- Fixes a gearmotor by its face inside the sealed, dry box of a pool robot.
- Datum: the gearhead's face, z = 0 outward; shaft axis; x up.
- Gearhead: 36 mm across, 22 mm pilot 2.5 mm high, four M3 threads on a 28 mm circle at 45°.
- Box: two bosses with tops at x −18, at z 14 and 13.5 mm to each side of the axis, with pilots for 2.9 mm screws from above.
- A coupling 19 mm across starts at z 4.
- Room: 25 mm above the axis and 25 mm outward. At the bosses' height the front wall is 18.5 mm to one side.
- The motor's tail rests in a saddle, so the bracket mainly holds torque: 1.7 N m at peak.
- 40,000 a year, at the lowest cost that keeps the shaft in line.

Face and bosses stand at right angles, so an L of sheet steel joins them with one bend. In a dry box galvanised sheet is enough. At 40,000 a year a compound die pierces and blanks it in one stroke, which keeps the holes true to each other; the bend follows.

The torque reaches the bosses as a couple: 1.7 N m / 27 mm = 63 N up on one side, down on the other. From screw to bend is 11 mm. With half the 35 mm width working, 1.5 mm sheet sees 63 × 11 / 6.6 = 105 MPa, which mild sheet carries.

Round holes for the M3 screws would leave only 1.2 mm of metal to the pilot's hole, less than the sheet's thickness. So each screw hole is a slot that opens into the 22.2 mm centre hole. The pilot still centres the gearhead. The inner bend radius is 1.5 mm, and the foot reaches z 19.5.

CAD program (FreeCAD, mm):

```python
"""Motor bracket. Built on the gearbox's face, with +x upward; the foot points outward along z."""

import math
import FreeCAD as App
import Part
from FreeCAD import Vector

GEAR_PCD = 28
BRACKET_T, BRACKET_W, BRACKET_DROP, BRACKET_FOOT, BRACKET_HOLES = 1.5, 35, 18, 19.5, (14, 13.5)
SIDES = (1, -1)


def polar(r, degrees, u=0, v=0):
    return u + r * math.cos(math.radians(degrees)), v + r * math.sin(math.radians(degrees))


def outline(corners, height=0.0):
    """A closed wire through corners (u, v, radius)."""
    points = [Vector(c[0], c[1], height) for c in corners]
    turns = []
    for k, p in enumerate(points):
        r = corners[k][2] if len(corners[k]) > 2 else 0
        if r:
            a = (p - points[k - 1]).normalize()
            b = (points[(k + 1) % len(points)] - p).normalize()
            half = math.acos(a.dot(b)) / 2
            middle = p + (b - a).normalize() * (r / math.cos(half) - r)
            turns.append((p - a * (r * math.tan(half)), middle, p + b * (r * math.tan(half))))
        else:
            turns.append((p,))
    edges = []
    for turn, following in zip(turns, turns[1:] + turns[:1]):
        if len(turn) > 1:
            edges.append(Part.Arc(*turn).toShape())
        if (following[0] - turn[-1]).Length > 1e-6:
            edges.append(Part.LineSegment(turn[-1], following[0]).toShape())
    return Part.Wire(edges)


def slab(corners, start, end):
    """A prism over corners from height start to end."""
    return Part.Face(outline(corners, start)).extrude(Vector(0, 0, end - start))


def gearbox_window():
    """The hole for the gearbox's 22 mm pilot, with a slot for each screw."""
    r, end, half = 11.1, GEAR_PCD / 2 + 1.7, 1.7
    root = math.degrees(math.asin(half / r))
    corners = []
    for a in range(45, 360, 90):
        corners.append(polar(r, a - root))
        for s in (-1, 1):
            corners.append((*polar(half, a + s * 90, *polar(end, a)), half - 0.01))
        corners.append(polar(r, a + root))
        corners.append((*polar(r / math.cos(math.radians(45 - root)), a + 45), r - 0.01))
    return corners


t, drop = BRACKET_T, BRACKET_DROP
side = [(19, 0), (19, t), (t - drop, t, t), (t - drop, BRACKET_FOOT), (-drop, BRACKET_FOOT), (-drop, 0, 2 * t)]
bracket = slab(side, -BRACKET_W / 2, BRACKET_W / 2).rotated(Vector(0, 0, 0), Vector(1, 0, 0), 90)
bracket = bracket.cut(slab(gearbox_window(), -1, t + 1))
for s in SIDES:
    foot = Vector(-drop - 1, s * BRACKET_HOLES[1], BRACKET_HOLES[0])
    bracket = bracket.cut(Part.makeCylinder(3.4 / 2, t + 2, foot, Vector(1, 0, 0)))

result = bracket
Part.show(result)
```
